An 8 mm cable and a 4 mm lead run along the front of a scanner's top beam. They need a closed channel that a fitter can open to lay or replace them.

Datum: the beam's front face; x along the beam from the channel's middle, y up from a line 4 mm above the beam's slot. The slot takes M6 slot nuts at any x, so their screws lie at y -4.

The cable arrives from below at x 245, 20 mm in front of the beam. The lead comes in at the right end and turns down at x 285, so stop short of x 275. Both leave to the left, where the cable turns toward a moving chain at x -305. Keep within 45 mm in front of the beam, and between y -20 and y 22: a carriage on this beam passes under the channel's left half, with its top at y -21.

A separate lid closes the front; it is to snap on and be secured with two small tapping screws from above. The frame moves, so nothing may rattle. Twenty a year.

The channel is laser cut and folded from 0.8 mm galvanised steel. It carries only cables, and the zinc saves painting.

It is 535 mm long, 38.4 mm wide outside and 38.4 deep. Both ends are open, so the cables leave at the left without a hole. At the right end the lower wall has a notch 45 mm long, from 10 to 27 mm in front of the beam, through which the 8 mm cable rises into the channel.

Two 6.6 mm holes near the ends take M6 screws into the beam's slot. They sit 4 mm below the channel's middle, because the slot does.

The last 5 mm of each wall turn inward by 25 degrees. The lid's lips ride down these slopes, spread and spring onto the straight walls, which keeps the lid from rattling. Two 2.2 mm holes in the upper wall are pilot holes for the tapping screws.

CAD program (OpenSCAD, mm):

```openscad
// Top duct.

$fn = 96;

eps = 0.01;

CLEARANCE_M6 = 6.6;
LID_SCREW_D = 2.2;
DUCT_W = 40;
DUCT_T = 0.8;
DUCT_PINCH = 0.3;
// the walls turn in at their edges, and two screws hold each lid
DUCT_LEAD = 5;
DUCT_LEAD_ANGLE = 25;
DUCT_SCREW_Z = 29.2;
TOP_DUCT_L = 535;
TOP_DUCT_RISE = 4;
DUCT_NOTCH = [45, 10, 27];  // length, bottom and top

y = DUCT_W / 2 - 1.5 * DUCT_T;
low = DUCT_T / 2;
top = DUCT_W - 2 * DUCT_T;
bend = 1.5 * DUCT_T;  // radius of the middle line

function arc(c, r, from, to, steps) =
    [for (i = [0:steps]) let (a = from + (to - from) * i / steps) c + r * [cos(a), sin(a)]];

function reversed(points) = [for (i = [len(points) - 1:-1:0]) points[i]];

function mirrored(points) = [for (p = points) [-p[0], p[1]]];

// One side of the right wall, from the floor up, at a distance out from its middle line.
function wall(out) = concat(
    arc([y - bend, low + bend], bend + out, -90, 0, 24),
    arc([y - bend, top - DUCT_LEAD - bend * tan(DUCT_LEAD_ANGLE / 2)], bend + out, 0, DUCT_LEAD_ANGLE, 8),
    [[y - DUCT_LEAD * tan(DUCT_LEAD_ANGLE), top] + out * [cos(DUCT_LEAD_ANGLE), sin(DUCT_LEAD_ANGLE)]]
);

// The section of the sheet, with an inside radius of one thickness.
module section() {
    outer = wall(DUCT_T / 2);
    inner = wall(-DUCT_T / 2);
    polygon(concat(outer, reversed(inner), mirrored(inner), reversed(mirrored(outer))));
}

module duct_screws(length, rise) {
    for (x = [-1, 1] * (length / 2 - 40))
        translate([x, -rise, -eps])
            cylinder(d = CLEARANCE_M6, h = DUCT_T + 2 * eps);
}

module duct_lid_screws(length, d) {
    for (x = [-1, 1] * (length / 2 - 80))
        translate([x, DUCT_W / 2 - DUCT_PINCH, DUCT_SCREW_Z])
            rotate([90, 0, 0])
                cylinder(d = d, h = 3 * DUCT_T);
}

difference() {
    rotate([90, 0, 90])
        linear_extrude(TOP_DUCT_L, center = true)
            section();

    duct_screws(TOP_DUCT_L, TOP_DUCT_RISE);
    duct_lid_screws(TOP_DUCT_L, LID_SCREW_D);

    // cables come in from below
    translate([TOP_DUCT_L / 2 - DUCT_NOTCH[0], -DUCT_W, DUCT_NOTCH[1]])
        cube([DUCT_NOTCH[0] + eps, DUCT_W, DUCT_NOTCH[2] - DUCT_NOTCH[1]]);
}
```
